Screws that hold an instrument rack to its supports pass right through thin square tubes. Without something inside, tightening would dish the tube walls. Design that something.

- Tube: aluminium 6063, 35 mm square with 2 mm walls, powder-coated after welding.
- Screw: M6, through both walls, tightened to about 4 kN.
- The tube's outer faces must stay flat, because supports and a shelf bolt against them.
- It must stay in place when the screw is out.
- The hole through the tube may be up to 16 mm.
- Sixteen a year.

The clamp force has to pass from face to face without loading the tube's walls. A plain sleeve as long as the tube is deep, 35 mm, does that. It is sawn from round tube in 6063-T6, the same alloy as the square tube, so it can be welded in at both ends and dressed flush.

The bore is 7 mm, which gives an M6 screw 1 mm of play for lining up with its support. The wall is 2.5 mm, so the outside is 12 mm. That makes 75 mm² of section, and 4 kN gives 54 MPa. Welding softens the ends of this alloy a good deal, to a yield of about 65 MPa, so I would not go thinner. The 54 MPa also holds only where the whole end is pressed. A bare M6 nut bears on a ring from 7 to about 9 mm, 25 mm², which makes 160 MPa, and it would sink in and let the screw go slack. So a plain M6 steel washer, 12 mm across and 1.6 mm thick, must go under every nut or screw head that would sit straight on a sleeve. The wall also gives the weld an edge that does not melt through into the bore.

The sleeves are tumbled after sawing to take off the burrs.

CAD program (CadQuery, mm):

```python
"""Rack sleeve."""

import cadquery as cq

RACK_TUBE = 35
RACK_SLEEVE_D, RACK_SLEEVE_T, RACK_SLEEVE_L = 12, 2.5, RACK_TUBE

bore = RACK_SLEEVE_D - 2 * RACK_SLEEVE_T

result = (
    cq.Workplane("XY")
    .circle(RACK_SLEEVE_D / 2)
    .circle(bore / 2)
    .extrude(RACK_SLEEVE_L)
)
```
